- Clamps the fixed edge of a soft non-return flap in the water path of a pool robot.
- Datum: the middle one of three screws in a row, on the flap's seat.
- Screws: 2.9 mm, at x −55, 0 and 55, heads 5.5 mm across.
- The flap is 1.5 mm of soft silicone, 154 mm long, with 5.4 mm holes at the screws. It must bend freely from 7 mm beside the row, and its near edge is 6 mm on the other side.
- The flap may be squeezed by about a fifth. An eager screwdriver must not crush it or make it bulge.
- The pump's 0.05 bar over the 146 × 24 mm opening gives 18 N at most on the flap.
- Chlorinated and salt water.
- Two a robot: 60,000 a year.

Screw heads alone would dimple the silicone and let the edge lift between them, so a stiff strip has to spread the clamping. It is 150 × 9 × 2.2 mm with round ends. Its edge stays 4.5 mm from the row, short of the 7 mm where the flap starts to bend.

Three collars of 5.3 mm pass through the flap's holes and stand 1.2 mm high. When they touch the seat, the 1.5 mm silicone is squeezed by a fifth and the screws pull up solid, whatever the torque. The collars also locate the flap.

If all 18 N pulled on the strip, the bending at the middle hole would stay under 10 MPa, which polypropylene takes, and pool water doesn't harm it. Collars and strip come out of a plain two-part mould.

CAD program (CadQuery, mm):

```python
"""Flap strip. Its collars pass through the flap, so that the screws pull up solid when the flap is squeezed by a fifth.

The origin is on the middle screw; z = 0 is the strip's underside, 1.2 above the flap's seat, on which the collars stand.
"""

import math
import cadquery as cq

FLAP_SIZE = (154, 40, 1.5)
FLAP_SCREW_X = (-55, 0, 55)
FLAP_HOLE = 5.4
FLAP_GRIP = 1.2
STRIP_T = 2.2
CLEAR = {2.2: 2.5, 2.9: 3.3, 3: 3.3, 3.5: 3.9, 4.2: 4.6}


def lean(height, draft=1.0):
    return abs(height) * math.tan(math.radians(draft))


def peg(d, z0, z1, draft=0.75):
    """A boss along z: d across at z0, narrowing toward z1 by its draft."""
    return cq.Solid.makeCone(
        d / 2, d / 2 - lean(z1 - z0, draft), abs(z1 - z0), cq.Vector(0, 0, z0), cq.Vector(0, 0, z1 - z0)
    )


screws = [(x, 0) for x in FLAP_SCREW_X]
collar = peg(FLAP_HOLE - 0.1, 0, -FLAP_GRIP)
collars = cq.Workplane("XY").pushPoints(screws).eachpoint(lambda loc: collar.moved(loc))

result = (
    cq.Workplane("XY")
    .slot2D(FLAP_SIZE[0] - 4, 9)
    .extrude(STRIP_T)
    .union(collars)
    .faces(">Z")
    .workplane(origin=(0, 0, 0))
    .pushPoints(screws)
    .hole(CLEAR[2.9])
)
```
